This part carries a snake robot's joint torque from a servo to the next module. With the joint axis as z and x pointing rearward, a driven horn faces z +19 and a free idler z −19. Both are 20.5 mm across, with M2 threads 2 mm deep every 45° on a 16 mm circle, starting on x, and an 8 mm boss, 2 mm high on the horn and 2.6 mm on the idler. The part must go on from behind. At x 32.25 it meets a flat plate with M2 threads at y ±8, z ±10.5, and 2 mm dowels standing out 2 mm at y 0, z ±8. In the last module, two M2.5 screws at y ±9, z 0 replace these. A ball of 29 mm radius about the origin, cut flat at z ±17.2, swings inside. Covers leave y ±12.3 and rest on the outer faces near their edges; four wires, up to 1.4 mm thick, run along the middle of each face and must be tied down near x 20. The horn gives up to 3.3 N m. Yearly need: 72.

Only the horn drives, so one leg takes the full 3.3 N m and twists the strip where it turns into the web. At 24 × 2.5 mm that is 3,300 / (24 × 2.5² / 3) = 66 MPa in shear; 5052-H32 yields at about 111. A 2 mm sheet would reach 103.

A laser-cut U with two bends suits 72 a year. The legs stand 38.2 mm apart, 0.1 mm of play on each side, which the screws take up. Open slots 8.6 mm wide, with flared mouths, slide over the bosses. They use up the three front screw positions, which leaves five screws on the horn; three are enough on the free idler.

All M2 heads sink 0.4 mm below the surface, clear of the wires and the ball. Two 2.6 mm holes in each leg take a cable tie. The web's inner face is at x 29.75, 0.75 mm clear of the ball. All holes are drilled in one jig after bending, so the bends can't shift them.

CAD program (CadQuery, mm):

```python
"""Yoke."""

import math
import cadquery as cq

PITCH = 70
BODY_R = 28
FIT = 0.3  # room on each side of a boss in its slot
SERVO_L = 46.5
SERVO_NEAR = 11.25
HORN_FACE = 19
HORN_PCD = 16
HORN_BOSS_D = 8
STRIP = 24
YOKE_T, YOKE_BEND_R = 2.5, 3
SADDLE_T = 2
SLIP = 0.1  # play at each leg, which the screws take up
YOKE_IN = HORN_FACE + SLIP
TIP_ROOM = 0.5  # between the saddle's web and the servo
WEB_X = PITCH + SERVO_NEAR - SERVO_L - TIP_ROOM - SADDLE_T  # where the two webs meet
YOKE_TOP = YOKE_IN + YOKE_T
HEAD_SUNK = 0.4  # the countersunk heads lie below the yoke's faces, clear of the wires
YOKE_SLOT = HORN_BOSS_D + 2 * FIT
YOKE_LEAD_IN = 1
HORN_SCREW_ANGLES = (-90, -45, 0, 45, 90)
IDLER_SCREW_ANGLES = (-90, 0, 90)
WEB_SCREW_Y, WEB_SCREW_Z = 8, 10.5  # close to the saddle's bends
DOWEL_Z = 8
DOWEL_HOLE = 2.1
DOWEL_MOUTH = 2.7
POST_Y = 9  # the two holes for the tail's standoffs, in every yoke
M2_CLEAR = 2.2
M2_SINK_D = 4.5
YOKE_SINK_D = M2_SINK_D + 2 * HEAD_SUNK
M25_CLEAR = 2.7
TIE_X, TIE_Y, TIE_HOLE = 20, 4.6, 2.6  # each leg of a yoke has two holes for its tie
FAR = 120  # past the end of any piece


def about(half):
    return -half, half


def rounded_block(end_x, height, radius):
    """A block that ends at end_x, with its two edges there rounded."""
    return (
        cq.Workplane("XY")
        .box(FAR, 2 * STRIP, height)
        .edges("|Y and >X")
        .fillet(radius)
        .translate((end_x - FAR / 2, 0, 0))
    )


def on_circle(diameter, angle):
    return diameter / 2 * math.cos(math.radians(angle)), diameter / 2 * math.sin(math.radians(angle))


WEB_HOLES = [(y, z) for y in about(WEB_SCREW_Y) for z in about(WEB_SCREW_Z)]
DOWEL_HOLES = [(0, z) for z in about(DOWEL_Z)]


def yoke_leg():
    """A leg's outline, extruded: its slot slides over the horn's boss or the idler cap's collar."""
    mouth = YOKE_SLOT / 2
    mouth_x = -math.sqrt((STRIP / 2) ** 2 - mouth**2) + YOKE_LEAD_IN
    leg = cq.Workplane("XY").center(FAR / 2, 0).slot2D(FAR + STRIP, STRIP).extrude(BODY_R, both=True)
    slot = cq.Workplane("XY").center(-STRIP / 2, 0).slot2D(STRIP + YOKE_SLOT, YOKE_SLOT).extrude(BODY_R, both=True)
    lead_in = (
        cq.Workplane("XY")
        .polyline([(mouth_x + mouth, 0), (mouth_x - mouth, 2 * mouth), (mouth_x - mouth, -2 * mouth)])
        .close()
        .extrude(BODY_R, both=True)
    )
    ties = (
        cq.Workplane("XY")
        .pushPoints([(TIE_X, y) for y in about(TIE_Y)])
        .circle(TIE_HOLE / 2)
        .extrude(BODY_R, both=True)
    )
    return leg.cut(slot).cut(lead_in).cut(ties)


horn_side = cq.Workplane("XY", origin=(0, 0, YOKE_TOP))
idler_side = cq.Workplane(cq.Plane((0, 0, -YOKE_TOP), (1, 0, 0), (0, 0, -1)))
web_inside = cq.Workplane(cq.Plane((WEB_X - YOKE_T, 0, 0), (0, 1, 0), (-1, 0, 0)))
web_outside = cq.Workplane("YZ", origin=(WEB_X, 0, 0))

yoke = (
    rounded_block(WEB_X, 2 * YOKE_TOP, YOKE_BEND_R + YOKE_T)
    .cut(rounded_block(WEB_X - YOKE_T, 2 * YOKE_IN, YOKE_BEND_R))
    .intersect(yoke_leg())
)
# The countersunk screws in the horn and in the idler.
yoke = (
    yoke.copyWorkplane(horn_side)
    .pushPoints([on_circle(HORN_PCD, a) for a in HORN_SCREW_ANGLES])
    .cskHole(M2_CLEAR, YOKE_SINK_D, 90, depth=2 * YOKE_T)
    .copyWorkplane(idler_side)
    .pushPoints([on_circle(HORN_PCD, a) for a in IDLER_SCREW_ANGLES])
    .cskHole(M2_CLEAR, YOKE_SINK_D, 90, depth=2 * YOKE_T)
)
# The countersunk screws through the yoke's web into the saddle.
yoke = (
    yoke.copyWorkplane(web_inside)
    .pushPoints(WEB_HOLES)
    .cskHole(M2_CLEAR, YOKE_SINK_D, 90, depth=2 * YOKE_T)
)
yoke = (
    yoke.copyWorkplane(web_outside)
    .pushPoints(DOWEL_HOLES)
    .cskHole(DOWEL_HOLE, DOWEL_MOUTH, 90, depth=2 * YOKE_T)
    .copyWorkplane(web_outside)
    .pushPoints([(y, 0) for y in about(POST_Y)])
    .hole(M25_CLEAR, depth=2 * YOKE_T)
)

result = yoke
```
